- The ring goes round the rim of a welded disc filter. It marks the filter type in brown, gives the fingers a grip and helps to hold the two halves together.
- It mates only with the welded PP halves. From z = 0 at the membrane's underside, their rim has a radius of 16.7 mm, with 1° draft both ways.
- Upper seat: z = 2.3, running in to radius 14.26, where a step rises to z = 2.8.
- Lower seat: z = -0.9, running in to radius 15.91, where a step drops to z = -1.4.
- The seats' corners are rounded by 0.25 mm.
- Gloved fingers turn it with up to 120 N mm, which must reach the halves without slip.
- The weld keeps sample away from it. Use is at 5 to 50 °C.
- The finished filter may be 40 mm across at most.
- 2,000,000 a year.

Torque has to pass into smooth, round halves, so the ring should fuse to them rather than just clasp them. Brown medical PP, the same polymer, is injected round the clamped stack. The pigment is acceptable because this piece stays dry.

The section is a C. Its two lips fill the seats flush with the steps, which makes them 0.5 mm thick; the upper one is 2.4 mm wide and the lower 0.8 mm. At 35 mm across, the wall is about 0.8 mm thick, and 120 N mm needs 120/17.5 = 6.9 N of friction at the rim. Going out to 40 mm would only lower that to 6 N, for much more plastic.

The tool parts 1 mm below the top, where the upper band is set back 0.1 mm. Both sides have 1° of draft from there, and the outer edges are rounded by 0.5 mm for the fingers. The rim is smooth, so grip with wet gloves needs a test.

CAD program (CadQuery, mm):

```python
"""Outer ring."""

import math
import cadquery as cq

DRAFT = math.tan(math.radians(1))
RING_R, OPENING_R, RING_H = 17.5, 14.25, 4.2
RING_TOP = 2.8  # the membrane lies low in the ring, which leaves height for the weld and the inlet's wall
RING_BOTTOM = RING_TOP - RING_H
RING_ROUND = 0.5
BAND_H, BAND_STEP = 1.0, 0.1  # the top band is set back at the parting line
RING_PARTING = RING_TOP - BAND_H
UNDER_R = 15.9  # the opening underneath
FLANGE_R, LIP, SEAT_ROUND = 16.7, 0.5, 0.25  # the ring's seat on the halves


def rim(z):
    """The point at height z on the outer edge of the halves, which has draft both ways from the membrane."""
    return FLANGE_R - abs(z) * DRAFT, z


def seat(face_z, opening_r):
    """Outline of a half under a lip of the outer ring, from its edge to the ring's opening at face_z."""
    way = 1 if face_z > 0 else -1
    flange_z = face_z - way * LIP
    return [rim(flange_z - way * (FLANGE_R - opening_r) * DRAFT), (opening_r + LIP * DRAFT, flange_z), (opening_r, face_z)]


TOP_SEAT, BOTTOM_SEAT = seat(RING_TOP, OPENING_R), seat(RING_BOTTOM, UNDER_R)


def round_off(section, radius, *corners):
    """Fillets those corners of a section."""
    return (
        section.reset()
        .vertices()
        .filter(lambda v: any(math.dist((v.X, v.Y), corner) < 1e-5 for corner in corners))
        .fillet(radius)
        .reset()
    )


band_r = RING_R - BAND_STEP
top = (band_r - BAND_H * DRAFT, RING_TOP)
bottom = (RING_R - (RING_PARTING - RING_BOTTOM) * DRAFT, RING_BOTTOM)

section = cq.Sketch().polygon(
    [bottom, (RING_R, RING_PARTING), (band_r, RING_PARTING), top,
     *TOP_SEAT[::-1], rim(0), *BOTTOM_SEAT, bottom]
)
section = round_off(section, RING_ROUND, top, bottom)
section = round_off(section, SEAT_ROUND, *TOP_SEAT[:2], *BOTTOM_SEAT[:2])

result = cq.Workplane("XZ").placeSketch(section).revolve(360, (0, 0, 0), (0, 1, 0))
```
